Between a robot's last servo and its tool flange sits a short housing that also holds the tool's electronics. Heights are from the servo's face, angles about the tool axis.
- Servo: recess 40.02 mm wide, 2 mm deep; six M3 threads, 5 mm deep, on a 46 mm circle from 0°; pin hole 3.02 mm at 270°. Screw heads inside a 30 mm circle stand 1 mm proud.
- Flange: 63 mm across, with a pilot 35.97 × 1.5 mm. Eight 3.4 mm holes lie on a 54 mm circle, 18° either side of 0°, 90°, 180° and 270°; a 3.02 mm pin hole lies at 135°.
- Circuit board: a ring of 34 mm on 3 mm metal spacers that carry off its heat; four M2 screws on a 27 mm circle from 45°, reaching 3.4 mm below the spacers.
- Its supply wires come along the axis and are gripped by a rubber grommet for a 12 mm hole in a 3 mm wall.
- Tool socket at 90°: M8 × 1, thread 10 mm long, hexagon 9 mm.
- Load: 36 N m bending or twisting. Yearly need: 100.

Everything lies round one axis, so this is a turning in 6061-T6, 63 mm across and 17.5 mm long, drilled from three sides: 16 mm between its faces, and a 1.5 mm pilot that centres it in the servo's recess. A 3 mm web divides it. The web's 12 mm hole takes the grommet, its four M2 threads hold the board, and it spreads the board's heat into the wall. It starts 2 mm above the servo's face, so the proud screw heads keep 1 mm of air, and 0.6 mm to the tips of the board's screws.

Above the web a 36 mm bore holds the board and centres the flange. The servo's screws sit in 6 mm wells outside that bore, with 2 mm of wall between. They clamp 7 mm of metal, so M3 × 12 screws fill the servo's 5 mm threads. At 36 N m each pulls about 4 × 36 / (6 × 0.046) = 0.5 kN.

The socket screws into the side at 10 mm height, on an 11 mm spot face, midway between two flange screws. Pressed pins at both ends fix the tool's angle.

The part in build123d (millimetres):

```python
"""Tool housing."""

import math
from dataclasses import dataclass
from build123d import *

RATIO, EFFICIENCY = 100, 0.72  # of the gears
EDGE = 0.4  # lead-in chamfer
SEAT, PILOT = 0.02, 0.03  # a seat is H7 over, a pilot f7 under its size
PILOT_L = 1.5
PILOT_WALL = 1.5
DOWEL_D = 3
DOWEL_IN = 4
PITCH = {2: 0.4, 2.5: 0.45, 3: 0.5, 4: 0.7, 5: 0.8, 6: 1, 8: 1.25}  # ISO 261
CLEAR = {2: 2.4, 2.5: 2.9, 3: 3.4, 4: 4.5, 5: 5.5, 6: 6.6, 8: 9}  # ISO 273
RUN_GAP, SEAM_GAP = 0.5, 0.2
SPIGOT_L, SHIELD_T = 6, 3
TUBE_COLLAR = 1
WAVE_L, LIP = 0.5, 1  # wave spring as fitted, and the lip that locates the rear bearing
POCKET_WALL = 2  # round the rear bearing, where the winding reaches into the bulkhead
BRAKE_SCREW_ANGLE = 90
HUB_NECK = 5
ENCODER_TOP = 8.5
ENCODER_T = 1.5
READ_HEAD = (4, 5, 2)
BOARD_T = 1.6
PAIR_D = 0.8


@dataclass
class Bearing:
    """A thin-section ball bearing, sealed on both sides (2RS)."""

    name: str
    bore: float
    d: float
    w: float


B6702 = Bearing("6702", 15, 21, 4)
B6703 = Bearing("6703", 17, 23, 4)
B6803 = Bearing("6803", 17, 26, 5)


@dataclass
class Core:
    """What lies round the axis of a servo."""

    name: str
    tube_bore: float
    front: Bearing  # floats on the wave spring
    rear: Bearing  # locates the rotor both ways
    steady: Bearing  # carries the cable tube at its encoder ring
    rotor_bore: float
    brake_hub: float
    rings: tuple  # bore and outside of the output's and of the motor's encoder ring

    def __post_init__(self):
        self.tube_d = self.tube_bore + 2
        self.shaft_bore = self.tube_d + 1
        self.cup_bore = self.shaft_bore - 0.2
        self.hub_pilot = self.tube_d + 5
        self.shaft_d = self.rear.bore
        self.brake_seat = self.shaft_d - 0.2
        self.end_d = self.shaft_d - 1  # both shaft ends
        self.flats = self.end_d + 0.1


SMALL_CORE = Core("small", 11, B6703, B6803, B6702, rotor_bore=19, brake_hub=19.6, rings=((15, 20.5), (23, 28.5)))


@dataclass
class Connector:
    """A keyed board header and its plug: their size together, and where along y the wires enter."""

    name: str
    what: str
    size: tuple
    wires: tuple = (0,)
    header: tuple = ()  # its height and wall, where the plug is a piece of its own
    angled: bool = False  # the wires leave toward +x
    pegs: bool = False  # a thick pin goes through the board under each wire


CONTACT = Connector("Contact", "sleeved 2 mm gold round contact, 1 pole, 60 V 15 A, peak 30 A, 16 to 22 AWG", (4, 4, 12), header=(6, 1), pegs=True)
DF13 = Connector("Signal", "DF13, 3 poles, 150 V 1 A, 26 to 30 AWG", (3.4, 5.4, 5.3), (-1.2, 0.6), header=(3.6, 0.5))
PICO_LOCK_4 = Connector("Motor connector small", "Pico-Lock 2.0 header with latching plug, 4 poles, 250 V 6.5 A", (7.6, 12, 2), (-3, -1, 1), angled=True)
SUR = Connector("Thermistor connector", "SUR header with its plug, 2 poles, 0.5 A", (2, 3.8, 3.9))
PICOBLADE = Connector("Brake connector", "PicoBlade header with its plug, 2 poles, 125 V 1 A", (3.2, 4.3, 5.7))


@dataclass
class Socket:
    """A connector at its place on a board."""

    kind: Connector
    x: float
    y: float = 0
    turn: float = 0

    def __post_init__(self):
        depth, _, height = self.kind.size
        self.place = Pos(self.x, self.y) * Rot(0, 0, self.turn)
        self.ends = [(self.place * (Pos(depth / 2, y, height / 2) if self.kind.angled else Pos(0, y, height))).position for y in self.kind.wires]


def brake_socket(r, angle):
    return Socket(PICOBLADE, r * math.cos(math.radians(angle)), r * math.sin(math.radians(angle)), angle)


@dataclass
class DriveBoard:
    name: str
    d: float
    notch: float  # from the axis to the notch for the motor's leads
    head_angles: tuple  # output and motor encoder
    bus_amps: float  # peak, for this axis and all beyond it
    ports: tuple  # two like sets of bus sockets, in parallel: 0 V, 48 V, signals
    motor: Socket
    thermistor: Socket
    brake: Socket

    def __post_init__(self):
        self.sockets = [self.motor, self.thermistor, self.brake, *self.ports[0], *self.ports[1]]
        self.leads = [*self.motor.ends, *self.thermistor.ends]
        self.brake_lead_r = self.d / 2 - PAIR_D


SMALL_BOARD = DriveBoard(
    "small", 37.4, 16, (242, 213), bus_amps=6,
    ports=([Socket(CONTACT, -9.3, -2.2), Socket(CONTACT, -9, 2.4), Socket(DF13, -13.4, 5.6)],
           [Socket(CONTACT, -5.5, 14.3), Socket(CONTACT, -9.8, 12.4), Socket(DF13, -6.6, 8, 90)]),
    motor=Socket(PICO_LOCK_4, 10.7), thermistor=Socket(SUR, 12, 9.2, 270), brake=brake_socket(12.9, 85))


@dataclass
class Servo:
    """One size of servo. Its z runs from the output face to the rear face."""

    d: float
    length: float
    core: Core
    board: DriveBoard
    bore: float  # the face at both ends: pilot, screw circle, screws
    circle: float
    screws: int
    screw: float
    flange_t: float
    gear: int  # strain wave set and output bearing
    gear_d: float
    stack_circle: float
    stack_screws: int
    seal: tuple  # bore, outside, width
    hub_circle: float
    hub_holes: int
    race_d: float
    race_w: float
    cup_d: float
    cup_l: float
    cup_room: float
    spline_w: float
    boss_t: float
    boss_circle: float
    boss_screws: int
    boss_screw: float
    oring: tuple  # bore, cord
    stator_d: float  # motor and its leads
    stator_bore: float
    stack_l: float
    winding: float
    phase_d: float
    lead_r: float
    lead_slot: tuple  # from the axis, length, width: it passes the motor's plug
    brake_d: float  # brake and standoffs
    brake_l: float
    post_circle: float
    post_screw: float
    post_flats: float
    screw_l: tuple  # stack, flexspline, output flange, brake, board
    motor_nm: tuple  # rated, peak, brake
    coil: tuple  # N m for each ampere of crest current; a phase's ohms and millihenries
    gear_nm: tuple  # the gear's limits: average torque, repeated peak
    grams: tuple  # stator, rotor, brake
    slots: int = 12
    magnets: int = 14
    pocket_l: float = 0  # how far the winding reaches into the bulkhead
    pad_angles: tuple = (0,)  # of the thermal pads under the board

    def __post_init__(self):
        c = self.core
        self.hub_d, self.cord_room = self.seal[0], 0.8 * self.oring[1]
        self.groove_d = self.oring[0] + 2 * self.oring[1]
        self.z_gear = self.flange_t + RUN_GAP
        self.z_collar = self.z_gear + PILOT_L + SEAM_GAP + TUBE_COLLAR
        self.z_race = self.z_gear + self.seal[2]
        self.z_cup = self.z_race + self.race_w + RUN_GAP
        self.z_shield = self.z_cup + self.cup_l
        self.z_spline = self.z_shield - self.spline_w
        self.z_seam = self.z_spline - SPIGOT_L
        self.z_motor = self.z_shield + SHIELD_T
        self.z_wave = self.z_shield + SHIELD_T / 2
        self.z_front = self.z_wave + WAVE_L
        self.z_stack = max(self.z_front + c.front.w, self.z_motor + self.winding) + RUN_GAP
        self.z_stack_end = self.z_stack + self.stack_l
        self.z_pocket = self.z_stack_end + self.winding + RUN_GAP
        self.z_bulkhead = self.z_pocket - self.pocket_l
        self.z_rear = self.z_bulkhead + LIP
        self.z_brake = self.z_rear + c.rear.w
        self.z_encoder = self.z_brake + self.brake_l
        self.z_neck = self.z_encoder - HUB_NECK
        self.z_top = self.z_encoder + ENCODER_TOP
        self.z_rings = self.z_top - ENCODER_T
        self.z_steady = self.z_rings - LIP - c.steady.w
        self.z_tail = self.z_steady - RUN_GAP
        self.z_board = self.z_top + RUN_GAP + READ_HEAD[2]
        self.z_plugs = self.z_board + BOARD_T
        self.post_l = self.z_board - self.z_encoder
        self.web_t = self.z_brake - self.z_pocket
        self.pocket_bore, self.winding_room = c.rear.d + 2 * POCKET_WALL, self.stator_d - 1
        self.boss_d = self.boss_circle + 2 * self.boss_screw + 0.5
        self.disc_d = self.post_circle - self.post_screw - 2
        self.lead_pitch = self.phase_d + 0.3
        self.torque = [min(round(motor * RATIO * EFFICIENCY), gear) for motor, gear in zip(self.motor_nm, self.gear_nm)]
        self.phase_amps = round(self.torque[1] / (RATIO * EFFICIENCY) / self.coil[0], 1)  # the board's current limit, which guards the gear


SLIM = Servo(53, 92, SMALL_CORE, SMALL_BOARD, bore=40, circle=46, screws=6, screw=3, flange_t=5,
             gear=14, gear_d=50, stack_circle=44, stack_screws=8, seal=(30, 37, 4), hub_circle=24, hub_holes=12, race_d=35, race_w=6.5,
             cup_d=35.6, cup_l=23.5, cup_room=38, spline_w=6, boss_t=2.5, boss_circle=20, boss_screws=6, boss_screw=3, oring=(38, 0.6),
             stator_d=38, stator_bore=25, stack_l=16, winding=3, phase_d=1, lead_r=17.6, lead_slot=(16.5, 13, 5),
             brake_d=39, brake_l=14, post_circle=33, post_screw=2, post_flats=3, screw_l=(40, 8, 8, 16, 5),
             motor_nm=(0.27, 0.85, 0.32), coil=(0.09, 0.96, 0.45), gear_nm=(14, 36), grams=(72, 21, 75),
             pad_angles=tuple(BRAKE_SCREW_ANGLE + 45 + 120 * k for k in range(2)))
WAY_D, WAY_GRIP = 12, 3  # a cable way that takes a grommet, and the wall round it
TOOL_D = 63
HAND_L = 16
HAND_BORE, HAND_WEB, HAND_GRIP, HAND_CIRCLE = 36, (2, 2 + WAY_GRIP), 7, 54
HAND_ANGLES = [90 * k + side * 18 for k in range(4) for side in (1, -1)]
HAND_DOWEL_ANGLE = 135
TOOL_BOARD_CIRCLE = 27
TOOL_BOARD_SCREW = 2
OUTLET_Z, OUTLET_Y, OUTLET_THREAD, OUTLET_SPOT = 10, 30.5, 8, 11  # M8 x 1 panel socket


@dataclass
class Holes:
    """A pattern of like holes. face lies at their mouths and looks out of the metal; kind is drill, flat, ream or tap."""

    name: str
    kind: str
    d: float
    depth: float
    face: Plane
    spots: list
    blind: bool = False
    fine: float = 0

    @property
    def pitch(self):
        return self.fine or PITCH[self.d]

    @property
    def drill_d(self):
        return self.d - (self.pitch if self.kind == "tap" else 0.2 if self.kind == "ream" else 0)

    @property
    def drill_depth(self):
        return self.depth + self.blind * (3 * self.pitch if self.kind == "tap" else 0.8 if self.kind == "ream" else 0)


def front(z):
    return Plane((0, 0, z), x_dir=(-1, 0, 0), z_dir=(0, 0, -1))


def rear(z):
    return Plane.XY.offset(z)


def at_angles(circle, *angles):
    return [(circle / 2 * math.cos(math.radians(a)), circle / 2 * math.sin(math.radians(a))) for a in angles]


def around(circle, count, start=0):
    return at_angles(circle, *(start + 360 * k / count for k in range(count)))


def cut_holes(*patterns):
    for holes in patterns:
        with Locations(holes.face), Locations(*holes.spots):
            Cylinder(holes.d / 2, holes.depth, align=HANGING, mode=Mode.SUBTRACT)
            if holes.drill_depth > holes.depth:
                Cylinder(holes.drill_d / 2, holes.drill_depth, align=HANGING, mode=Mode.SUBTRACT)


class Round(float):
    """A corner's radius, where a plain number is its chamfer."""


def half_section(outside, inside):
    """The sketch of a turned piece, from two rows of corners (diameter, z, chamfer or Round), both with z rising."""
    corners = [*outside, *reversed(inside)]
    with BuildSketch(Plane.XZ) as section:
        with BuildLine():
            Polyline(*[(c[0] / 2, c[1]) for c in corners], close=True)
        make_face()
        for d, z, size in (c for c in corners if len(c) == 3):
            corner = section.vertices().sort_by_distance((d / 2, z, 0))[0]
            (fillet if isinstance(size, Round) else chamfer)(corner, float(size))
    return section.sketch


HANGING = (Align.CENTER, Align.CENTER, Align.MAX)
OUTLET = Plane((0, OUTLET_Y, OUTLET_Z), x_dir=(0, 0, -1), z_dir=(0, 1, 0))


def tool_housing_section():
    pilot, room = SLIM.bore - PILOT, SLIM.bore - 2 * PILOT_WALL
    return half_section(
        [(pilot, -PILOT_L, EDGE), (pilot, 0), (TOOL_D, 0, 4), (TOOL_D, HAND_L, EDGE)],
        [(room, -PILOT_L), (room, HAND_WEB[0]), (WAY_D, HAND_WEB[0], EDGE), (WAY_D, HAND_WEB[1], EDGE), (HAND_BORE, HAND_WEB[1]), (HAND_BORE, HAND_L, EDGE)])


def tool_board_spots():
    return around(TOOL_BOARD_CIRCLE, 4, 45)


def tool_housing_holes():
    spots, sunk = around(SLIM.circle, SLIM.screws), TOOL_D / 2 - OUTLET_Y
    return [Holes("servo screw heads", "flat", 6, HAND_L - HAND_GRIP, rear(HAND_L), spots, blind=True),
            Holes("servo screws", "drill", CLEAR[SLIM.screw], HAND_GRIP, front(0), spots),
            Holes("dowel", "ream", DOWEL_D - SEAT, DOWEL_IN, front(0), at_angles(SLIM.circle, 270), blind=True),
            Holes("flange screws", "tap", 3, 7, rear(HAND_L), at_angles(HAND_CIRCLE, *HAND_ANGLES), blind=True),
            Holes("flange dowel", "ream", DOWEL_D - SEAT, DOWEL_IN, rear(HAND_L), at_angles(HAND_CIRCLE, HAND_DOWEL_ANGLE), blind=True),
            Holes("board screws", "tap", TOOL_BOARD_SCREW, HAND_WEB[1] - HAND_WEB[0], front(HAND_WEB[0]), tool_board_spots()),
            Holes("socket face", "flat", OUTLET_SPOT, sunk, OUTLET.offset(sunk), [(0, 0)], blind=True),
            Holes("socket", "tap", OUTLET_THREAD, OUTLET_Y - HAND_BORE / 2 + 0.5, OUTLET, [(0, 0)], fine=1)]


with BuildPart() as housing:
    revolve(tool_housing_section(), Axis.Z)
    cut_holes(*tool_housing_holes())

result = housing.part
```
